**Background:** A hand-held pipette controller has a vacuum bulb on top of its housing. This part joins the two and keeps the valve below in place.

Heights are in mm from the housing's top rim.

- Housing: female thread 52 × 1.5 from −7 to −2, ledge at −7, plain 52.2 mouth above.
- Bulb's locking ring: female thread 43 × 2 from 0 to 7, tightened with 1.5 N m. Undoing it must not loosen this part.
- Bulb's spigot: its 41 flange rests at +6, and its 16.4 tube runs down the axis.
- Exhaust valve: hangs under that flange, up to 17.8 from the axis. Air from its 6.2 mm² of ports must pass down freely.
- Valve socket: 22 across, ends at −2.3. Centre it, and cover its O-ring at −2.
- The valve is 39.8 wide and comes out upwards for rinsing.
- Wiped with 70% ethanol.
- 50,000 a year.

The floor that covers the valve's O-ring also bars the valve's way out, so this part must unscrew. It is injection moulded in ABS, which shrinks little, so both threads hold their size.

The lower thread pulls it onto the ledge at 3 N m, twice the locking ring's torque, so the ring comes off first. Four 3 mm holes take a pin spanner. Two pins at 15.3 mm radius carry 3000 / (2 × 15.3) = 98 N each, or 16 MPa on the 2 mm floor. The same holes pass the exhaust air through 28 mm², over four times the area of the valve's ports.

The 37.6 mm bore clears the exhaust valve by 1 mm and leaves 2.7 mm of wall for the upper thread. A short collar below the floor centres the socket. The gate sits on a shallow flat, so its vestige stays clear of the housing's mouth.

CAD program (FreeCAD, mm):

```python
"""Housing neck."""

import math

import FreeCAD as App
import Part
from FreeCAD import Vector

WALL = 2
NECK_D = 43
NECK_L = 6
NECK_BORE_R = 18.8
MOUTH_D = 52
MOUTH_L = 7
GATE_FLAT_X = MOUTH_D / 2 - 0.6
SPIGOT_R = 8.1
SOCKET_R = 11


def outline(points):
    """A polygon of (radius, height); a point's third number rounds that corner."""
    corners = [Vector(point[0], 0, point[1]) for point in points]
    starts, ends, arcs = [], [], []
    for i, point in enumerate(points):
        corner = corners[i]
        if len(point) == 2:
            starts.append(corner)
            ends.append(corner)
            arcs.append(None)
            continue
        radius = point[2]
        back = (corners[i - 1] - corner).normalize()
        ahead = (corners[(i + 1) % len(corners)] - corner).normalize()
        half = back.getAngle(ahead) / 2
        middle = corner + (back + ahead).normalize() * (radius / math.sin(half) - radius)
        starts.append(corner + back * (radius / math.tan(half)))
        ends.append(corner + ahead * (radius / math.tan(half)))
        arcs.append(Part.Arc(starts[i], middle, ends[i]).toShape())
    edges = []
    for i, arc in enumerate(arcs):
        edges.append(Part.LineSegment(ends[i - 1], starts[i]).toShape())
        if arc:
            edges.append(arc)
    return Part.Face(Part.Wire(edges))


def turned(points):
    """Revolves an outline of (radius, height) about an upright axis."""
    return outline(points).revolve(Vector(0, 0, 0), Vector(0, 0, 1), 360)


# Carries the upper thread and holds the valve down. It is screwed onto the housing's ledge at 3 N m, twice the
# locking ring's torque, and comes out with a pin spanner when the valve is to be rinsed or changed
skirt = MOUTH_D / 2
neck = turned([(SPIGOT_R + 0.2, 0), (NECK_BORE_R, 0, 0.8), (NECK_BORE_R + 0.1, NECK_L), (NECK_D / 2, NECK_L), (NECK_D / 2, 0),
               (skirt - 0.1, 0), (skirt - 0.1, -WALL), (skirt, -WALL), (skirt, -MOUTH_L), (skirt - WALL, -MOUTH_L),
               (skirt - WALL - 0.1, -WALL, 0.8), (SOCKET_R + 1.5, -WALL, 0.5), (SOCKET_R + 1.3, -4.5), (SOCKET_R + 0.3, -4.5),
               (SOCKET_R + 0.1, -WALL), (SPIGOT_R + 0.2, -WALL)])
for x, y in [(15.3, 0), (0, 15.3), (-15.3, 0), (0, -15.3)]:  # for the bulb's exhaust air, and for the spanner
    neck = neck.cut(Part.makeCylinder(1.5, WALL + 2, Vector(x, y, -WALL - 1)))
# A flat keeps the gate's vestige clear of the housing's mouth
neck = neck.cut(Part.makeBox(5, MOUTH_D, MOUTH_L + NECK_L + 2, Vector(GATE_FLAT_X, -MOUTH_D / 2, -MOUTH_L - 1)))

result = neck
Part.show(result)
```
